Front half of a mechanical hand's shell, used indoors; 20 yearly. Millimetres: x from mid-width to index, y from the finger tube's axis to the back, z up from the wrist rim.

A 6x80 tube presses in at y 0, z 150, carrying 14.4-wide finger hubs at x ±9.35 and ±28.05. The fingers' 14.2-thick roots shut against this shell at 91.5° from upright. A back plate closes at y 7.8; its flanges reach y -3 at the wrist rim and y -8 from z 55 to 138, pressing with 6 N m, and widen to y -12.5 round the finger tube. M3 studs cross at y 3.8, z 3.5.

The thumb hub (19 wide, radius 14.6, with a 17-thick thumb root) turns at (17, -15.3, 99) on a 6 tube with a 4.55 spigot toward the little finger, swinging 34 to 106° from upright. Its 6-wide pawl thrusts 94 N knuckleward at x 17 on a 3x22 pin, which runs from x 2.2 to 24.2 at y -7.8, z 129.5; a web of the back plate keeps it in. Its 5-thick release lever turns on a 3x16 pin at (-1, -11, 108.3), tilted 30° to the little finger. A leaf spring's 7x1.9x6 root starts at (-31, -12.7, 133.5). One 2.2x9.5 screw holds this root, and another a flanged post that keeps the lever's pin in. A 4.4x5 trigger exits at x 0, z 79.9, swinging 8.4° down about y 5.7.

Nearly everything here is a seat at an odd place in a curved shell, and only 20 are needed, so it is printed in PLA, standing on its wrist rim. The main walls are about 3 mm, and the sides thin to 2.2 mm from the thumb upward.

Two ledges, 2.5 mm thick, sit 0.1 mm under the flange edges and take the 6 N m. The thumb's hub needs more depth than the palm has, so a hump covers it, with a window 18 by 37.5 mm whose ends stop the thumb. Its tube bites into a cheek that is solid to the side wall.

The pawl's 94 N goes into a rib across the palm. Its pin seats have pointed roofs, which print without support and centre the pin under thrust. The lever's pin lies in a cradle open to the back, so it drops in. A funnel inside the slot leads the trigger in as the plate closes.

The part in build123d (millimetres):

```python
"""Palm shell."""

import functools
from math import cos, radians, sin, sqrt, tan
from build123d import *

LENGTH, CREASE_Z, SEAM_Y, HALF_WIDTH = 161, 117.5, 7.8, 40
WALL, LAP_GAP, LEAD_IN, SMALL_LEAD_IN, EDGE_R = 2.2, 0.2, 0.4, 0.3, 0.5
SKIN = [
    (0, 39, 38, 33, 32, 32, 33, 28),
    (18.5, 38, 37.1, 31, 29.2, 28.5, 31.2, 23.5),
    (37, 37, 36, 28.8, 26.4, 25, 29.2, 19),
    (55.5, 36.1, 34.6, 26.4, 23.5, 21.6, 27, 14.6),
    (74, 35.6, 32.6, 23.5, 20.5, 18.6, 24, 10.4),
    (85, 36, 30.2, 20.2, 18, 17.2, 19.8, 8.4),
    (96, 37.1, 26.4, 15.3, 14, 16.1, 14.4, 6.7),
    (107, 38.5, 21.9, 9.7, 9.2, 15.1, 8.8, 5),
    (CREASE_Z, HALF_WIDTH, 17.3, 4, 4, 14.2, 3.4, 3.4),
    (LENGTH, HALF_WIDTH, 16.4, 3.5, 3.5, 12.3, 3, 3),
]
WALLS = [(0, 3, 3, 3, 3), (74, 3, 3, 3, 3), (96, WALL, 3, 3, 3), (CREASE_Z, WALL, 3, 3, 3), (LENGTH, WALL, 2.8, 2, 2)]
OUTSIDE, MID_WALL, INSIDE = 0, 0.5, 1  # shares of a wall
BOSS_X0, BOSS_X1, BOSS_Z0, BOSS_Y = 2, 35, 76, -33
BOSS_CROWN_Z, BOSS_CROWN_R, BOSS_HEEL_R, BOSS_FLANK_R, BOSS_BLEND_R = 98, 28, 8, (6, 7), 3.5
WINDOW_W, WINDOW_Z0, WINDOW_Z1 = 18, 84.5, 122
NOTCH_W, NOTCH_DROP, PRONG_RISE, PRONG_R = 15.6, 6.6, 2.5, 0.8
SLOT_W, SLOT_Z0, SLOT_Z1 = 5, 71.3, 83.2
RAMP_Y0, RAMP_Y1, RAMP_DROP, RAMP_W = -31, -23.5, 6, 9  # a funnel inside the slot leads the trigger rod in as the back plate shuts
BEVEL_Y, BEVEL_SLOPE = -29.7, 25  # the slot's upper end is bevelled inside, so that the rod's web runs on into the wall
CUFF_HOLE_D, CUFF_HOLE_MOUTH_D, CUFF_HOLE_Z = 1.5, 2.1, (10, 18.5)
DIMPLE_X, DIMPLE_Z, DIMPLE_D, DIMPLE_DEPTH = -18.5, 134.5, 2, 0.5
EAR_Y = -12.5
LAP_Y, LAP_Z, CUFF_LAP_Y = -8, 55, -3  # the back plate's flanges reach so far into the palm shell, and carry the fingers' moment
LEDGE_T, LEDGE_GAP = 2.5, 0.1  # the flanges shut on two ledges, and a load on the fingers presses them there
TUBE_PRESS_D = 5.98
KNUCKLE_Z = 150
THUMB_TUBE_X = 2.3
THUMB_MOUTH_X = 35.3
SPIGOT_HOLE_D = 4.6
PIN_D = 3
PIN_PRINTED_D = 3.3
PAWL_PIN_L = 22
POST_PIN_L = 16
PIN_END_PLAY = 0.3
SCREW_L = 9.5
SCREW_PILOT_D = 1.75
SCREW_SPARE = 0.6
PEG_Y = 3.8
PEG_Z = 3.5
STUD_HOLE_D = 3.1
SIDE_PLAY = 0.25
PITCH = 18.7
FINGERS = {
    "index": (1.5 * PITCH, (32.5, 24, 24.5), 1),
    "middle": (0.5 * PITCH, (36, 24, 23), 2),
    "ring": (-0.5 * PITCH, (33.5, 24, 23), 3),
    "little": (-1.5 * PITCH, (28, 24, 23), 5),
}
HUB_W = 14.4
THUMB_X = 17
THUMB_Y = -15.3
THUMB_Z = 99
THUMB_HUB_W = 19
CHEEK_R, CHEEK_T = 6, 3.3
RIB_Y, RIB_RUN = -11.4, 8
LUG_PLAY = 0.3
BLOCK_WALL, POCKET_PLAY = 1.8, 0.2
ROD_Z = 79.9
THUMB_PAWL_Y = -7.8
THUMB_PAWL_Z = 129.5
THUMB_PAWL_W = 6
THUMB_LUG_R = 3.7
THUMB_LUG_T = 4
ROCKER_X, ROCKER_Y, ROCKER_Z, ROCKER_TILT = -1, -11, 108.3, 30
ROCKER_T = 5
CRADLE_W, CRADLE_GRIP, CRADLE_WALL, CRADLE_PLAY = 9, 2.6, 1.2, 0.4  # the lever's pin lies in an open cradle, into which both its loads press it
POST_OFFSET, POST_PROFILE = 4, ((5, 0), (5, 1.6), (2.8, 3.2), (2.8, 4))  # the post is screwed down beside the pin, and its flange covers it; radius, height
LEAF_Z = 133.5
LEAF_W = 6
LEAF_T = 1.9
LEAF_X0 = -31
LEAF_ROOT_L = 7
LEAF_ROOT_Y = -12.7
LEAF_BLOCK_Y = -5.6


def polar(r, angle):
    return Vector(r * cos(radians(angle)), r * sin(radians(angle)))


def between(rows, at):
    """The row of a table at a value of its first column."""
    a, b = next((a, b) for a, b in zip(rows, rows[1:]) if at <= b[0] or b is rows[-1])
    return [u + (v - u) * (at - a[0]) / (b[0] - a[0]) for u, v in zip(a, b)]


def palm_inside(z):
    """The y of the palm's inner face."""
    return between(WALLS, z)[2] - between(SKIN, z)[2]


FINGER_X = [row[0] for row in FINGERS.values()]
DIVIDER_T = PITCH - HUB_W - 2 * SIDE_PLAY
CHEEK_X = THUMB_X - THUMB_HUB_W / 2 - SIDE_PLAY
LEAF_SCREW_X, LEAF_MID_Z = LEAF_X0 + LEAF_ROOT_L / 2, LEAF_Z + LEAF_W / 2
LEAF_SCREW_PLACE = Location((LEAF_SCREW_X, LEAF_BLOCK_Y, LEAF_MID_Z), (-90, 0, 0))
PAWL_PIN_X = DIVIDER_T / 2 + PIN_END_PLAY
ROCKER_PLACE = Location((ROCKER_X, ROCKER_Y, ROCKER_Z), (0, -ROCKER_TILT, 0))
ROCKER_FACE = ROCKER_T / 2 + CRADLE_PLAY
POST_PIN_FROM, POST_R, POST_H = -ROCKER_FACE - CRADLE_GRIP, POST_PROFILE[0][0], POST_PROFILE[-1][1]
CRADLE_TOP = PIN_PRINTED_D / 2
POST_PLACE = ROCKER_PLACE * Location((-POST_OFFSET, CRADLE_TOP, ROCKER_FACE + POST_R), (-90, 0, 0))
POST_PILOT_L = SCREW_L - POST_H + SCREW_SPARE
LAP_EDGE = [(CUFF_LAP_Y, 0), (LAP_Y, LAP_Z), (LAP_Y, CREASE_Z)]


def u_section(z, half, crown_y, across, deep, open_y):
    """A U of two sides, two elliptical corners and a crown, closed by a line at open_y."""
    side_y = crown_y - deep if crown_y > open_y else crown_y + deep
    crown_x, quarter = half - across, [1, sqrt(0.5), 1]
    with BuildSketch(Plane.XY.offset(z)) as section:
        with BuildLine():
            Polyline((-half, side_y), (-half, open_y), (half, open_y), (half, side_y))
            Bezier((half, side_y), (half, crown_y), (crown_x, crown_y), weights=quarter)
            Line((crown_x, crown_y), (-crown_x, crown_y))
            Bezier((-crown_x, crown_y), (-half, crown_y), (-half, side_y), weights=quarter)
        make_face()
    return section.sketch


def hand_loft(sections):
    """Flows from the cuff to the crease, and runs straight on to the knuckles."""
    with BuildPart() as body:
        loft(sections[:-1])
        loft(sections[-2:], ruled=True)
    return body.part


@functools.cache
def palm_body(share):
    sections = []
    for z, half, palm, across, deep, *_ in SKIN:
        side, crown = [share * wall for wall in between(WALLS, z)[1:3]]
        sections.append(u_section(z, half - side, crown - palm, across - side, deep - crown, SEAM_Y + side))
    return hand_loft(sections)


@functools.cache
def back_body(share):
    sections = []
    for z, half, _, _, _, back, across, deep in SKIN:
        _, lap, _, *walls = between(WALLS, z)
        side, crown = [share * wall for wall in walls]
        sections.append(u_section(z, half - lap - LAP_GAP - side, back - crown, across - side, deep - crown, EAR_Y - WALL - side))
    return hand_loft(sections)


@functools.cache
def boss_body(inset):
    """The hump over the thumb's hub: square toward the wrist, arched toward the fingers."""
    front, root, r = BOSS_Y + inset, BOSS_Y + BOSS_CROWN_R, BOSS_CROWN_R - inset
    with BuildPart() as boss:
        with BuildSketch(Plane.YZ.offset(BOSS_X0 + inset)) as profile:
            with BuildLine():
                Polyline((root, BOSS_CROWN_Z + r), (root, BOSS_Z0 + inset), (front, BOSS_Z0 + inset), (front, BOSS_CROWN_Z))
                RadiusArc((front, BOSS_CROWN_Z), (root, BOSS_CROWN_Z + r), r)
            make_face()
            fillet(profile.vertices().sort_by_distance((front, BOSS_Z0))[0], BOSS_HEEL_R - inset)
        extrude(amount=BOSS_X1 - BOSS_X0 - 2 * inset)
        for flank, edge_r in zip((0, -1), BOSS_FLANK_R):
            fillet([e for e in boss.edges().group_by(Axis.X)[flank] if e.center().Y < root - 1], edge_r - inset)
    return boss.part


def lug(x0, thick, y, z, r, root_y, gusset=0):
    """A round-ended lug about (y, z) that reaches to root_y, with a gusset of that slope toward the cuff."""
    way = 1 if root_y > y else -1
    toe = Vector(y - way * r * sin(radians(gusset)), z - r * cos(radians(gusset)))
    with BuildPart() as one:
        with BuildSketch(Plane.YZ.offset(x0)):
            with BuildLine():
                Polyline((y, z + r), (root_y, z + r), (root_y, toe.Y - abs(root_y - toe.X) * tan(radians(gusset))), toe)
                ThreePointArc(toe, (y - way * r, z), (y, z + r))
            make_face()
        extrude(amount=thick, dir=(1, 0, 0))
        chamfer(one.edges().filter_by(GeomType.CIRCLE), SMALL_LEAD_IN)
    return one.part


def turned_bore(y, z, wall):
    """A hole along x whose wall runs through these x and radii."""
    with BuildPart() as hole:
        with BuildSketch(Plane((0, y, z))):
            Polygon((wall[-1][0], 0), *wall[::-1], (wall[0][0], 0), align=None)
        revolve(axis=Axis((0, y, z), (1, 0, 0)))
    return hole.part


def bore_x(y, z, d, x0, x1, lead=0):
    """A hole along x, with a lead-in at both mouths."""
    r = d / 2
    return turned_bore(y, z, [(x0, r + lead), (x0 + lead, r), (x1 - lead, r), (x1, r + lead)] if lead else [(x0, r), (x1, r)])


@functools.cache
def openings():
    """Finger notches, thumb window and trigger slot."""
    with BuildPart() as cuts:
        with BuildSketch(Plane.XZ.offset(-EAR_Y)) as outline:
            with Locations(*[(x, KNUCKLE_Z - NOTCH_DROP + NOTCH_W) for x in FINGER_X]):
                SlotOverall(2 * NOTCH_W, NOTCH_W, rotation=90)
            with Locations((0, KNUCKLE_Z + PRONG_RISE)):
                Rectangle(3 * PITCH, NOTCH_W, align=(Align.CENTER, Align.MIN))
            fillet([v for v in outline.vertices() if abs(v.Y - KNUCKLE_Z - PRONG_RISE) < 0.01], PRONG_R)
            with Locations((THUMB_X, (WINDOW_Z0 + WINDOW_Z1) / 2)):
                SlotOverall(WINDOW_Z1 - WINDOW_Z0, WINDOW_W, rotation=90)
            with Locations((0, (SLOT_Z0 + SLOT_Z1) / 2)):
                SlotOverall(SLOT_Z1 - SLOT_Z0, SLOT_W, rotation=90)
        extrude(amount=HALF_WIDTH)
    return cuts.part


def ledges():
    """Two strips inside the palm's side walls, under the edges of the back plate's flanges."""
    with BuildPart() as strips:
        with BuildSketch(Plane.YZ):
            Polygon(*[(y - LEDGE_GAP, z) for y, z in LAP_EDGE], *[(y - LEDGE_GAP - LEDGE_T, z) for y, z in LAP_EDGE[::-1]], align=None)
        extrude(amount=HALF_WIDTH, both=True)
        add(palm_body(MID_WALL), mode=Mode.INTERSECT)
        add(back_body(INSIDE), mode=Mode.SUBTRACT)
    return strips.part


def outer_cheek():
    """The block between the thumb's hub and the side wall, drawn through the wall."""
    with BuildPart() as block:
        with Locations((2 * THUMB_X - CHEEK_X, THUMB_Y + CHEEK_R, THUMB_Z)):
            Box(HALF_WIDTH, -BOSS_Y, 2 * CHEEK_R, align=(Align.MIN, Align.MAX, Align.CENTER))
        chamfer(block.faces().sort_by(Axis.X)[0].edges().sort_by(Axis.Y)[-1], LEAD_IN)
    return block.part


def pointed_seat(y, z, x0, x1):
    """A seat for a pin along x whose roof is pointed: it prints without support, and a thrust toward the knuckles centres the pin in it."""
    r = PIN_PRINTED_D / 2
    with BuildPart() as seat:
        with BuildSketch(Plane.YZ.offset(x0)):
            with Locations((y, z)):
                Circle(r)
                Rectangle(r, r, rotation=45, align=(Align.MIN, Align.MIN))
        extrude(amount=x1 - x0)
        with Locations(Location((x0, y, z), (0, 90, 0))):
            Cone(r + SMALL_LEAD_IN, r - SMALL_LEAD_IN, 2 * SMALL_LEAD_IN, align=(Align.CENTER, Align.CENTER, Align.MIN))
    return seat.part


def cradle():
    """Two lugs on either side of the thumb lever, drawn through the palm; a groove for its pin lies open toward the back, and the longer lug carries the post."""
    start, end = POST_PIN_FROM - PIN_END_PLAY, POST_PIN_FROM + POST_PIN_L + PIN_END_PLAY
    half, wide, r = CRADLE_W / 2, -POST_OFFSET - POST_R, PIN_PRINTED_D / 2
    with BuildPart() as lugs:
        with BuildSketch(Plane.XZ.offset(-CRADLE_TOP)):
            # The shorter lug runs level into the thumb's cheek, above the tube
            foot = Vector(-1, start - CRADLE_WALL)
            Polygon((-half, foot.Y), foot, foot + polar(half, -ROCKER_TILT), (half, foot.Y), (half, -ROCKER_FACE), (-half, -ROCKER_FACE), align=None)
            Polygon((wide, ROCKER_FACE), (half, ROCKER_FACE), (half, end + CRADLE_WALL), (wide, end + CRADLE_WALL), align=None)
        extrude(amount=2 * CRADLE_W)
        chamfer(lugs.edges().group_by(Axis.Y)[-1].filter_by(Axis.X).filter_by_position(Axis.Z, -ROCKER_FACE - 0.01, ROCKER_FACE + 0.01), SMALL_LEAD_IN)
        with BuildSketch(Plane.XY.offset(start)):
            with Locations((0, -PIN_D / 2)):
                SlotOverall(3 * r + PIN_D, 2 * r, rotation=90, align=(Align.MIN, Align.CENTER))
            with Locations((0, CRADLE_TOP - SMALL_LEAD_IN)):
                Trapezoid(2 * (r + SMALL_LEAD_IN), SMALL_LEAD_IN, 45, rotation=180, align=(Align.CENTER, Align.MAX))
        extrude(amount=end - start, mode=Mode.SUBTRACT)
    return ROCKER_PLACE * lugs.part


@functools.cache
def make_palm_shell():
    with BuildPart() as shell:
        add(palm_body(OUTSIDE))
        add(boss_body(0))
        fillet(new_edges(palm_body(OUTSIDE), boss_body(0), combined=shell.part), BOSS_BLEND_R)
        skin = shell.part
        add(openings(), mode=Mode.SUBTRACT)
        fillet([e for e in new_edges(skin, openings(), combined=shell.part) if e.center().Y < palm_inside(e.center().Z) - 1], EDGE_R)
        add(palm_body(INSIDE), mode=Mode.SUBTRACT)
        add(boss_body(WALL), mode=Mode.SUBTRACT)
        # Funnel for the trigger rod
        root_y, lip = palm_inside(SLOT_Z0 - RAMP_DROP) - 1, SLOT_Z0 - RAMP_DROP - 1
        with BuildSketch(Plane.YZ):
            Polygon((root_y, SLOT_Z0 + SLOT_W / 2), (root_y, lip - RAMP_Y1 + root_y), (RAMP_Y1, lip), (RAMP_Y1, lip + SLOT_W / 2), align=None)
        extrude(amount=RAMP_W / 2, both=True)
        with Locations(Location((0, RAMP_Y0, SLOT_Z0 + SLOT_W / 2), (-90, 0, 0))):
            Cone(SLOT_W / 2 - POCKET_PLAY, SLOT_W / 2 + RAMP_DROP, RAMP_Y1 - RAMP_Y0, align=(Align.CENTER, Align.CENTER, Align.MIN), mode=Mode.SUBTRACT)
        add(openings(), mode=Mode.SUBTRACT)
        with BuildSketch(Plane.YZ):
            top = Vector(BEVEL_Y, SLOT_Z1 + POCKET_PLAY)
            Polygon((BEVEL_Y, ROD_Z), (RAMP_Y1, ROD_Z), top + polar(RAMP_Y1 - BEVEL_Y, BEVEL_SLOPE), top, align=None)
        extrude(amount=SLOT_W / 2 + POCKET_PLAY, both=True, mode=Mode.SUBTRACT)
        # The two countersunk cuff holes, and the dimple in the palm
        with Locations(*[Location((0, -between(SKIN, z)[2], z), (90, 0, 0)) for z in CUFF_HOLE_Z]):
            CounterSinkHole(CUFF_HOLE_D / 2, CUFF_HOLE_MOUTH_D / 2, 2 * WALL, 90)
        dimple_r = (DIMPLE_D ** 2 / 4 + DIMPLE_DEPTH ** 2) / (2 * DIMPLE_DEPTH)
        with Locations((DIMPLE_X, DIMPLE_DEPTH - dimple_r - between(SKIN, DIMPLE_Z)[2], DIMPLE_Z)):
            Sphere(dimple_r, mode=Mode.SUBTRACT)
        add(ledges())
        # Cheeks for the thumb's tube; the outer one is solid up to the side wall
        add(lug(CHEEK_X - CHEEK_T, CHEEK_T, THUMB_Y, THUMB_Z, CHEEK_R, BOSS_Y) & boss_body(WALL / 2))
        add(outer_cheek() & (boss_body(WALL / 2) + palm_body(MID_WALL / 2)))
        # Lugs for the thumb pawl, on a rib across the palm that takes the pawl's thrust to the side wall; the outer lug is blind
        root_y, pin_end = palm_inside(THUMB_PAWL_Z) - 1, PAWL_PIN_X + PAWL_PIN_L + PIN_END_PLAY
        inner, outer = THUMB_X - THUMB_PAWL_W / 2 - LUG_PLAY, THUMB_X + THUMB_PAWL_W / 2 + LUG_PLAY
        add([lug(x0, x1 - x0, THUMB_PAWL_Y, THUMB_PAWL_Z, THUMB_LUG_R, root_y) for x0, x1 in ((inner - THUMB_LUG_T, inner), (outer, pin_end + BLOCK_WALL))])
        with BuildSketch(Plane.YZ.offset(BOSS_X0 - RIB_RUN)):
            low, high = THUMB_PAWL_Z - THUMB_LUG_R, THUMB_PAWL_Z + THUMB_LUG_R
            Polygon((root_y, WINDOW_Z1 + 1), (RIB_Y, low), (RIB_Y, high), (root_y, high), align=None)
        extrude(amount=HALF_WIDTH - WALL / 2 - BOSS_X0 + RIB_RUN)
        add([pointed_seat(THUMB_PAWL_Y, THUMB_PAWL_Z, x0, x1) for x0, x1 in ((inner - THUMB_LUG_T, inner), (outer, pin_end))], mode=Mode.SUBTRACT)
        # Cradle for the thumb lever's pin, and the pilot hole of the post's screw
        add(cradle() & palm_body(MID_WALL))
        with Locations(POST_PLACE):
            Cylinder(SCREW_PILOT_D / 2, POST_PILOT_L, align=(Align.CENTER, Align.CENTER, Align.MAX), mode=Mode.SUBTRACT)
        # Block for the leaf spring, whose root bears on the pocket's palm side
        root_y, foot = palm_inside(LEAF_Z) - 1, LEAF_Z - BLOCK_WALL
        with BuildSketch(Plane.YZ.offset(LEAF_X0 + LEAF_ROOT_L)):
            Polygon((root_y, foot - LEAF_BLOCK_Y + root_y), (LEAF_BLOCK_Y, foot), (LEAF_BLOCK_Y, LEAF_Z + LEAF_W), (root_y, LEAF_Z + LEAF_W), align=None)
        extrude(amount=LEAF_ROOT_L + POCKET_PLAY + BLOCK_WALL, dir=(-1, 0, 0))
        with Locations((LEAF_X0 - POCKET_PLAY, LEAF_ROOT_Y - LEAF_T / 2, LEAF_Z)):
            Box(LEAF_ROOT_L + 1, LEAF_T + 2 * POCKET_PLAY, LEAF_W + 1, align=Align.MIN, mode=Mode.SUBTRACT)
        with Locations(LEAF_SCREW_PLACE):
            Cylinder(SCREW_PILOT_D / 2, SCREW_L + SCREW_SPARE, align=(Align.CENTER, Align.CENTER, Align.MAX), mode=Mode.SUBTRACT)
        # Seats of tubes and pegs
        add(bore_x(0, KNUCKLE_Z, TUBE_PRESS_D, -HALF_WIDTH, HALF_WIDTH, LEAD_IN), mode=Mode.SUBTRACT)
        r = TUBE_PRESS_D / 2
        add(turned_bore(THUMB_Y, THUMB_Z, [(THUMB_X, r), (THUMB_MOUTH_X - LEAD_IN, r), (THUMB_MOUTH_X, r + LEAD_IN), (HALF_WIDTH, r + LEAD_IN)]), mode=Mode.SUBTRACT)
        r = SPIGOT_HOLE_D / 2
        add(turned_bore(THUMB_Y, THUMB_Z, [(THUMB_TUBE_X, r), (CHEEK_X - SMALL_LEAD_IN, r), (CHEEK_X, r + SMALL_LEAD_IN)]), mode=Mode.SUBTRACT)
        reach = between(SKIN, PEG_Z)[1] + LEAD_IN
        add(bore_x(PEG_Y, PEG_Z, STUD_HOLE_D, -reach, reach, SMALL_LEAD_IN + LEAD_IN), mode=Mode.SUBTRACT)
    return shell.part


result = make_palm_shell()
```
